A geared motor, its plug and its wires sit exposed on a quadcopter's arm. Cover them, and keep the motor from working upward. Datum: rotor axis x = 0, floor z = 0, arm toward −x.

- Arm: 4 mm square tube, centre z = 39. From x = −46 toward the rotor it sits in a socket 6.5 mm wide, z = 35.8 to 42.2. The cover waits on it during assembly and moves toward the rotor to close.
- Motor: Ø12, 10 mm across y, axis x = −15.45, top z = 56, with a Ø4 boss to z = 56.8. Its pocket is 12.4 mm wide.
- Plug and wires at x = −26, up to z = 58; circuit board 8.6 mm wide from x = −40.
- Fixing: one 1.7 mm screw from below at x = −38, into a boss that ends at z = 32.4.
- A light shines down at x = −27.5, from a Ø5 boss that ends at z = 31. The gear guard under the motor also ends at z = 31.
- Propeller blades pass at z = 62.9.
- The motor sheds nearly 8 W in hover and must be cooled by the downwash; allow 100 °C.
- A repairer removes the cover often.
- 240,000 a year.

At 100 °C ABS is too soft, so this is PA6, injection moulded. The cover closes along the arm, so I make it a sleeve that is drawn from its mould in that same direction. Its nose has a 4.3 mm square hole round the tube, and its front end is open.

The wall is 0.7 mm, since it carries little and there are four to lift. The outside is 15 mm wide and ends at z = 60.7, about 2 mm under the blades. A rib inside the roof passes some 0.3 mm above the motor's boss, so the motor can't climb out of its seat while the cover is on.

For cooling, two slots 3 mm wide in the sloping back catch the downwash, and notches in the sides let it out near the motor's top. The floor is open where the light shines down. Behind that it keeps a strip with the screw hole, formed by a small slide.

CAD program (CadQuery, mm):

```python
"""Motor cover. A sleeve that slides along the arm over wires and motor; a rib in its roof keeps the motor down."""

import math
import cadquery as cq

SHUT_OFF = 3.5
SCREW_HOLE = 1.9
ARM_Z, ARM_W = 39, 4
ARM_HOLE_IN = 5
ARM_END = -33  # from the rotor axis
MODULE = 0.4
PINION_TEETH = 11
GEAR_TEETH = 66
MOTOR_X = -(MODULE * (PINION_TEETH + GEAR_TEETH) / 2 + 0.05)  # 0.1 of backlash in all, and a contact ratio of 1.4
MOTOR_D = 12
MOTOR_L = 25
MOTOR_BOSS = (4, 0.8)
GUARD_Z0 = 25
GUARD_Z1 = 31
POCKET_WALL = 1
LIGHT_X = -27.5
LIGHT_Z = 34
COVER_FLOOR = 32.4
COVER = ((-50, 3.4, 35.6, 42.5), (-41, 6.4, 31.72, 47), (-35, 6.9, 31.66, 47.3), (-27, 7.3, 31.55, 60.5), (-14, 7.5, 31.4, 60.7))
COVER_WALL, COVER_NOTCH = 0.7, (-19, 49, 55.5)
COVER_INLET_Y, COVER_INLET_W, COVER_INLET_Z = 3.3, 3, (51, 58)  # two slots in the sloping back catch the downwash
SHUT_SLOPE = math.tan(math.radians(SHUT_OFF))


def frame(x, half, z0, z1, corner=0):
    square = cq.Wire.makePolygon([(x, -half, z0), (x, half, z0), (x, half, z1), (x, -half, z1)], close=True)
    return square.fillet2D(corner, square.Vertices()) if corner else square


TAIL_R = MOTOR_D / 2 + POCKET_WALL + 0.5
POD_STEP_X = MOTOR_X - TAIL_R - 0.3
POD_SCREW_X = ARM_END - ARM_HOLE_IN


def cover_body(wall):
    """The motor cover's outside, or with a wall the room in it."""
    rows = [(x + wall * (0.9 if k == 0 else 0.6 if k in (2, 3) else 0), half - wall, z0 + wall, z1 - wall) for k, (x, half, z0, z1) in enumerate(COVER)]
    corner = 1.2 - 0.7 * wall
    return cq.Solid.makeLoft([frame(*row, corner) for row in rows], True)


def cover_openings():
    """Notches that show the motor's top and let light and air out, and the air's inlets."""
    x, z0, z1 = COVER_NOTCH
    front = COVER[-1][0]
    less, start = (front - x) * SHUT_SLOPE, LIGHT_X - 3
    side = cq.Solid.makeLoft([frame(x, MOTOR_D - less, z0 + less, z1 - less), frame(front, MOTOR_D, z0, z1)], True)
    rows = [(x, half, (x - start) * SHUT_SLOPE) for x, half in ((start, 4.2), (POD_STEP_X, 4.65), (POD_STEP_X + 3, 8), (front, 8.4))]
    floor = cq.Solid.makeLoft([frame(x, half, GUARD_Z0 - more, COVER_FLOOR + more) for x, half, more in rows], True)
    low, high = COVER_INLET_Z
    rows = [(x, (x - (COVER[2][0] + COVER[3][0]) / 2) * SHUT_SLOPE) for x in (COVER[2][0], COVER[3][0] + 2)]
    inlet = cq.Solid.makeLoft([frame(x, COVER_INLET_W / 2 + more, low - more, high + more) for x, more in rows], True)
    return [side, floor, *(inlet.moved(cq.Location((0, s * COVER_INLET_Y, 0))) for s in (1, -1))]


nose, front, roof = COVER[0][0], COVER[-1][0], COVER[-2][3] - COVER_WALL / 2
motor_top, hole = GUARD_Z1 + MOTOR_L + MOTOR_BOSS[1] + 0.35, ARM_W / 2 + 0.15

cover = cq.Workplane(obj=cover_body(0)).cut(cq.Workplane(obj=cover_body(COVER_WALL)))
for opening in cover_openings():
    cover = cover.cut(cq.Workplane(obj=opening))

arm_hole = cq.Workplane(origin=(nose, 0, ARM_Z)).box(2, 2 * hole, 2 * hole, centered=(False, True, True))
cover = cover.cut(arm_hole)

rib = ((COVER[-2][0] - 1.3, 0.62, 0.17, motor_top + 0.6), (COVER[-2][0], 0.6, 0.15, roof), (front, 0.46, 0, roof))
rib_solid = cq.Solid.makeLoft([frame(x, half, motor_top - drop, top) for x, half, drop, top in rib], True)
cover = cover.union(cq.Workplane(obj=rib_solid))

screw_hole = cq.Workplane(origin=(POD_SCREW_X, 0, GUARD_Z1)).circle(SCREW_HOLE / 2).extrude(LIGHT_Z - GUARD_Z1)
result = cover.cut(screw_hole)
```
